- Covers three AAA cells in the underside of a child's handset. IEC 62115 applies: opening takes a tool, and the screw stays with the door.
- Datum: the screw's centre on the door's seat; y runs toward the cells, z down to the table.
- Screw: captive M2, thread 2.0, waist 1.4, head 3.8 x 1.6. A washer of 4 mm holds it, in a recess of the handset. The insert takes a head that bears at z 1.2.
- To be covered: the cell bay, 32.6 wide, y 3.1 to 51.1, and wire ways at its ends, from y 0.3 and to y 53.9.
- Two slots through the handset's floor, 2.0 thick, at x 18.45 to 21.15 either side, y 51.1 to 54.0.
- The flat seat is 45 wide. The table lies at z 3.5, and nothing may touch it.
- Dropped with the handset. 100,000 a year.

One screw is cheapest, so the far end must hold itself. Two hooks, 2.4 wide, go through the slots, and their toes reach 1.2 over the floor beyond, with 0.05 to spare. The door is hooked in at an angle and swung shut.

Tough ABS suits the drops. The plate is 43.6 x 57.2 and covers bay, wire ways and all but 0.1 mm of the slots. At 1.7 thick it leaves 1.8 to the table. The edges slope by 15 degrees.

The screw's hole is 2.3: the thread passes, and then the washer on the waist keeps screw and door together. A 4.3 recess, 0.5 deep, lets the head bear at z 1.2. The head then ends at 2.8, which is 0.7 off the table.

The mould reaches under the toes from the outer side, through the space beyond the door's edge, so it needs no slide.

The part in CadQuery (millimetres):

```python
"""Cell door. The origin is the handset's, not the brief's datum: z runs up from the table, the seat lies at z 3.5, the screw stands at y 17.3, and the cells lie toward -y."""

import cadquery as cq

WALL = 1.2
CLEAR_D = 2.3
HEAD_ROOM_D = 4.3
HAND_WALL = 2.2
BELLY_Z = 3.5
DOOR_HALF, DOOR_Y, DOOR_T, DOOR_SCREW_Y, HOOK_X = 21.2, (-36.6, 20.6), 1.7, 17.3, (18.6, 21)

HAND_FLOOR = BELLY_Z + 0.9 * HAND_WALL

back, toe = DOOR_Y[0], HAND_FLOOR + 0.05

outline = cq.Sketch().rect(2 * (DOOR_HALF + 0.6), DOOR_Y[1] - DOOR_Y[0]).vertices().fillet(0.6)
seat = cq.Plane(origin=(0, sum(DOOR_Y) / 2, BELLY_Z), xDir=(1, 0, 0), normal=(0, 0, -1))
door = cq.Workplane(seat).placeSketch(outline).extrude(DOOR_T, taper=15)

hook = (
    cq.Workplane("YZ", origin=(HOOK_X[0], 0, 0))
    .polyline([(back + 1.3, BELLY_Z), (back + 1.3, toe + 1.1), (back - 1.3, toe + 1.1), (back - 1.3, toe + 0.3), (back - 0.9, toe), (back, toe), (back, BELLY_Z)])
    .close()
    .extrude(HOOK_X[1] - HOOK_X[0])
)
door = door.union(hook).union(hook.mirror("YZ"))

door = (
    door.faces("<Z")
    .workplane(origin=(0, DOOR_SCREW_Y, 0))
    .cboreHole(CLEAR_D, HEAD_ROOM_D, DOOR_T - WALL)  # keeps the head off the table
)

result = door
```
